- Flexible lip behind a robot vacuum's suction slot: it stops dirt from passing under, and must yield to bumps in the floor.
- Datum: floor, and the lip's own mid-plane, mm.
- Suction slot in front: 70 wide.
- Robot's floor plate: z 9 to 11, with a slot 70.6 long and 1.6 wide; the lip is put in from above.
- Clamping edge over it: 1.8 wide, full length, at z 12.25.
- It should not rub on a flat floor, since the drive has little pull to spare.
- Grit, hair, some damp.
- 200,000 a year.

Nothing in this job changes along the length, so a constant section will do. I extrude it in TPE and cut it to 70 mm, the width of the suction slot, which needs only a die and a knife.

The section is a T. The blade is 1.2 mm thick, with 0.2 mm of play on each side in its slot. It ends 0.5 mm above the floor: close enough to stop most grit, yet free of drag on a flat floor. Some 8.5 mm hangs free below the plate, so it folds over a bump and comes back.

The head is 4.6 wide and rests 1.5 mm on the plate at each side of the slot, so the lip cannot be pulled through. It is 1.5 mm high under an edge that leaves 1.25, and this squeeze of 0.25 mm holds it without glue or holes. The edge is 1.8 mm wide and stands right over the 1.6 mm slot, so it also pushes the blade down, by about 0.25 mm at most. Once clamped, the lip therefore ends between 0.25 and 0.5 mm above the floor, still free of a flat one.

CAD program (CadQuery, mm):

```python
"""Scraper."""

import cadquery as cq

WALL = 2.0
UNDER = 9.0
FLOOR = UNDER + WALL
SCRAPER_L = 70.0
BLADE_T = 1.2
SCRAPER_LOW = 0.5
SCRAPER_HEAD = (4.6, 1.5)


SCRAPER_SECTION = [(-BLADE_T / 2, SCRAPER_LOW), (BLADE_T / 2, SCRAPER_LOW), (BLADE_T / 2, FLOOR), (SCRAPER_HEAD[0] / 2, FLOOR), (SCRAPER_HEAD[0] / 2, FLOOR + SCRAPER_HEAD[1]),
                   (-SCRAPER_HEAD[0] / 2, FLOOR + SCRAPER_HEAD[1]), (-SCRAPER_HEAD[0] / 2, FLOOR), (-BLADE_T / 2, FLOOR)]


def make_scraper():
    return cq.Workplane("YZ").polyline(SCRAPER_SECTION).close().extrude(SCRAPER_L / 2, both=True)


result = make_scraper()
```
